One piece has to serve in two places on a toy crawler built on a 12.7 mm hole grid with M3.5 bolts.

- As a cab post (two per vehicle): it stands between floor and roof, 39.6 mm apart, and is bolted to each. Those bolts stand 7.1 mm inside the post's outer face. A side strip is bolted on at mid-height, and on one post a battery box 12.7 mm below that.
- As a cross-piece at the nose (two per vehicle): it rests on spacers 9.5 mm across, with bolts at 12.7 mm either side of centre. The front one carries nose strips against faces 39.6 mm apart, with bolts 7.1 mm above its underside. A further bolt or a wire clip uses the centre.
- Worst load: 15 N down one post, half of a hand's push on the roof.
- A screwdriver with a 3 mm shank must reach the post's foot bolt from straight above.
- Edges safe for children; indoor use.
- 120,000 a year.

Both places need the same thing: a 39.6 mm back with a bolted face turned in at each end. One channel-shaped strip does both jobs, and at 120,000 a year it earns a progressive die that pierces, trims and folds it. Tumbling and powder coating make the edges safe.

The steel is DC01, 0.8 mm thick and 12 mm wide, soft enough to fold at a 0.8 mm inside radius. The post's load runs through its end bolts, 6.7 mm from the middle of the back. At a hole, 7.8 mm of width is left, so the stress is 15 × 6.7 / 0.83 = 121 MPa, under the 140 MPa where this steel may begin to yield.

The back has three 4.2 mm holes at 12.7 mm pitch. Each leg has one, 7.1 mm from the back's outer face, and ends in a 6 mm radius round it. The two leg holes line up, so the screwdriver passes through the upper one to the foot bolt.

The part in CadQuery (millimetres):

```python
"""Angle strip."""

import cadquery as cq

PITCH = 12.7
HOLE = 4.2
STRIP_W = 12
SHEET = 0.8
BEND_R = 0.8
EDGE = 7.1  # from the outside of a bend to the first hole
WEB_HALF = PITCH + EDGE  # half the outside of a three-hole web
ANGLE_STRIP = (WEB_HALF, (-PITCH, 0, PITCH), (EDGE,))


def bent_strip(half, web_holes, leg_holes):
    inside = (
        cq.Workplane("XY", origin=(0, 0, SHEET))
        .box(STRIP_W, 2 * (half - SHEET), leg_holes[-1], centered=(True, True, False))
        .edges("|X and <Z")
        .fillet(BEND_R)
    )
    strip = (
        cq.Workplane("XY")
        .box(STRIP_W, 2 * half, leg_holes[-1], centered=(True, True, False))
        .edges("|X and <Z")
        .fillet(BEND_R + SHEET)
        .cut(inside)
    )
    for face in (half - SHEET, -half):
        strip = strip.union(
            cq.Workplane("XZ")
            .workplane(offset=face)
            .center(0, leg_holes[-1])
            .circle(STRIP_W / 2)
            .extrude(SHEET)
        )
    strip = strip.cut(
        cq.Workplane("XZ")
        .pushPoints([(0, z) for z in leg_holes])
        .circle(HOLE / 2)
        .extrude(half, both=True)
    )
    return strip.cut(
        cq.Workplane("XY")
        .pushPoints([(0, y) for y in web_holes])
        .circle(HOLE / 2)
        .extrude(SHEET)
    )


result = bent_strip(*ANGLE_STRIP)
```
